- Inner roof of a heater's hot bay, and the visible strip above its tubes. 1,000 a year.
- Datum: left end, middle plane, floor.
- Bay walls: faces at 40 and 1260 mm. Back panel: 220 mm behind the middle. Outer lid: from 1782 mm up.
- Exhaust pipe: 108 mm across, at 147.5 mm on the middle plane. At roof level it is still an elbow, whose welding flanges reach from 88.5 to 209 mm. Hot, it moves 10 mm left and 10 mm up.
- Top tube hangs from this roof on 5 mm rods at 280, 310, 980 and 1010 mm, 62 mm either side of the middle. Roof level 1625 mm. Load: 90 N at most.
- Guard: six 6 mm square rods with 1 mm corner radii end 12 mm above 1782 mm, 203 mm in front of the middle, at 48.5, 441.5, 453.5, 846.5, 858.5 and 1251.5 mm.
- A 480 mm long fan above the roof, centred at 780 mm, draws room air through the front and blows down near the front edge.
- Fan duct, on the roof: four 2.9 mm tapping screws, at 495 and 1090 mm, 98 and 158 mm in front of the middle. Air blade, under the fan's outlet: two more, at 530 and 1030 mm, halfway up the bevel.
- Each bay wall takes three 4.2 mm tapping screws: 170 mm in front of the middle at 1750 mm up, and 100 mm in front and 150 mm behind at 1648 mm up.

Roof and front strip meet along the whole bay, so I fold them from one sheet and save a joint. It is polished 430 stainless, 0.8 mm, which throws heat back down. Upturned edges of 35 mm at the ends and rear stiffen the roof for the hanging tube.

The strip's top edge turns forward 28 mm and has six 8 mm holes. A 6 mm square rod with 1 mm corners measures 7.7 mm across them, so it just passes.

Air for the fan enters through 284 diamond holes and 34 slots, about 600 cm². The webs between diamonds are 4.2 mm, enough to stay flat when cut. The fan's outlet is a 480 mm slot through the roof's front edge, where a 10 mm bevel leads into the strip.

The exhaust hole is 150 mm and begins at 72.5 mm, so the elbow's left flange has 16 mm cold and at least 6 mm once the pipe has shifted 10 mm. A 140 mm hole would leave it only 1 to 2 mm hot. Welded pipes can stand further out of place than that, and the flange would touch. The sheet is laser-cut, then folded.

The model, in CadQuery:

```python
"""Hood. The top strip and, behind it, the inner roof."""

from math import tan
import cadquery as cq

FACE = 220  # FACE: from the middle plane to front and back
DECK = 382
BAY_L, BAY_R = 40, 1260  # the heating bay, between left wall and partition
BAY_MID = (BAY_L + BAY_R) / 2
T = 1
LIGHT = 0.8
FLANGE = 28
CLEAR = 4.8
SMALL_PILOT = 2.3
GUARD_H, GUARD_W, GUARD_PITCH, GUARD_Y = 640, 393, 405, -203
ROD_HOLE = 8
RAIL_H = 120
RAIL_Z = DECK + GUARD_H
GUARD_TOP = RAIL_Z + RAIL_H + GUARD_H
DIAMOND = 18
DIAMOND_PITCH = 24
SLOT_W = 4.5
SLOT_PITCH = 11
SLOT_LONG = 90
HOOD_Y, HOOD_Z, HOOD_BEVEL, VENT_Z = -190, 1625, 10, 1708
PIPE_D = 108
FIN = PIPE_D / 2 + 5.5  # from a pipe's axis to the edge of its two flat welding flanges
FIN_ROOM = FIN + 0.1  # for the trim's burr
PASS_PITCH = 195
BEND_L = 245
BEND = PASS_PITCH / 2
FLUE_X = BEND_L - BEND
FLUE_HOLE = PIPE_D + 42  # room for the elbow's flanges, which move 10 to the left when hot
HANGER_D = 5
HANGER_PAIR = 30
HANGER_R = FIN_ROOM + HANGER_D / 2
SIDES = (-1, 1)
HANGERS = [x + s * HANGER_PAIR / 2 for x in (295, 995) for s in SIDES]
FAN_X, FAN_Y, FAN_L = 780, -128, 480
OUTLET_DEPTH = 60
DUCT_X, DUCT_TOE = (FAN_X - FAN_L / 2 - 35, FAN_X + FAN_L / 2 + 60), 20  # it reaches on under the motor
DEFLECTOR = cq.Plane(
    origin=(FAN_X, HOOD_Y + HOOD_BEVEL / 2, HOOD_Z + HOOD_BEVEL / 2), xDir=(1, 0, 0), normal=(0, -1, -1)
)
TAB_W = 20
HOOD_SCREWS = [(HOOD_Y + 20, 1750), (-100, HOOD_Z + 23), (150, HOOD_Z + 23)]
DEFLECTOR_SCREWS = [(s * (FAN_L + TAB_W) / 2, 0) for s in SIDES]
DUCT_SCREWS = [(x + s * DUCT_TOE / 2, FAN_Y + y) for x, s in zip(DUCT_X, SIDES) for y in (-30, 30)]


def fold(axis, t, span, *points):
    """Bent sheet along an axis. The points run along one face; the metal lies to their left."""
    plane, way = {"X": ("YZ", 1), "Y": ("XZ", -1), "Z": ("XY", 1)}[axis]
    points = [cq.Vector(*p) for p in points]
    left = [cq.Vector(0, 0, 1).cross(b - a).normalized() for a, b in zip(points, points[1:])]
    other = [p + (a + b) * (t / (1 + a.dot(b))) for p, a, b in zip(points, left[:1] + left, left + left[-1:])]
    radii = [2 * t if a.cross(b).z > 0 else t for a, b in zip(left, left[1:])]

    outline = points + other[::-1]
    bends = radii + [0, 0] + [3 * t - r for r in reversed(radii)] + [0]
    section = cq.Workplane(plane).workplane(offset=way * span[0]).moveTo(points[0].x, points[0].y)
    for before, corner, after, radius in zip(outline, outline[1:], outline[2:] + outline[:1], bends):
        a, b = (corner - before).normalized(), (after - corner).normalized()
        setback = radius * tan(a.getAngle(b) / 2)
        start, end = corner - a * setback, corner + b * setback
        section = section.lineTo(start.x, start.y)
        if radius:
            section = section.tangentArcPoint((end.x, end.y), relative=False)
    return section.close().extrude(way * (span[1] - span[0]))


back, rim = FACE - 3, HOOD_Z + 35
hood = (
    fold("X", LIGHT, (BAY_L + 2 * LIGHT, BAY_R - 2 * LIGHT), (HOOD_Y - FLANGE, GUARD_TOP), (HOOD_Y, GUARD_TOP),
         (HOOD_Y, HOOD_Z + HOOD_BEVEL), (HOOD_Y + HOOD_BEVEL, HOOD_Z), (back, HOOD_Z), (back, rim))
    .union(fold("Y", LIGHT, (HOOD_Y + HOOD_BEVEL + 5, back - 4),
                (BAY_L, rim), (BAY_L, HOOD_Z), (BAY_R, HOOD_Z), (BAY_R, rim)))
    .union(fold("Z", LIGHT, (rim + 5, GUARD_TOP - 4),
                (BAY_L, HOOD_Y + 30), (BAY_L, HOOD_Y), (BAY_R, HOOD_Y), (BAY_R, HOOD_Y + 30)))
)

# the fan's outlet slot, through bevel and floor
outlet = OUTLET_DEPTH - HOOD_BEVEL + T
hood = hood.cut(cq.Workplane(DEFLECTOR).center(0, 3 - outlet / 2).box(FAN_L, outlet, 4 * T))
hood = hood.cut(
    cq.Workplane("XY", origin=(FAN_X, HOOD_Y + OUTLET_DEPTH - outlet / 2, HOOD_Z)).box(FAN_L, outlet, 4 * T)
)

# holes in the floor: flue, hangers and duct screws
hood = hood.cut(
    cq.Workplane("XY", origin=(0, 0, HOOD_Z))
    .pushPoints([(FLUE_X, 0)]).circle(FLUE_HOLE / 2)
    .pushPoints([(x, s * HANGER_R) for x in HANGERS for s in SIDES]).circle((HANGER_D + 1) / 2)
    .pushPoints(DUCT_SCREWS).circle(SMALL_PILOT / 2)
    .extrude(2 * LIGHT)
)

# screw holes in both ends and in the bevel
hood = hood.cut(cq.Workplane("YZ").pushPoints(HOOD_SCREWS).circle(CLEAR / 2).extrude(BAY_R + 5))
hood = hood.cut(cq.Workplane(DEFLECTOR).pushPoints(DEFLECTOR_SCREWS).circle(SMALL_PILOT / 2).extrude(-2 * LIGHT))

# rod holes in the top flange
hood = hood.cut(
    cq.Workplane("XY", origin=(0, 0, GUARD_TOP))
    .pushPoints([(BAY_MID + i * GUARD_PITCH + s * GUARD_W / 2, GUARD_Y) for i in (-1, 0, 1) for s in SIDES])
    .circle(ROD_HOLE / 2)
    .extrude(2 * LIGHT)
)

# a field of diamond holes, with a second grid in the gaps of the first
vent = (BAY_MID, HOOD_Y, VENT_Z)
for less in (0, 1):
    hood = hood.cut(
        cq.Workplane("XZ", origin=vent)
        .rarray(DIAMOND_PITCH, DIAMOND_PITCH, 32 - less, 5 - less)
        .polygon(4, DIAMOND)
        .extrude(-LIGHT)
    )

# upright slots on both sides of the diamonds
hood = hood.cut(
    cq.Workplane("XZ", origin=vent)
    .pushPoints([(s * 980 / 2 + i * SLOT_PITCH, 0) for s in SIDES for i in range(-8, 9)])
    .slot2D(SLOT_LONG, SLOT_W, 90)
    .extrude(-LIGHT)
)

result = hood
```
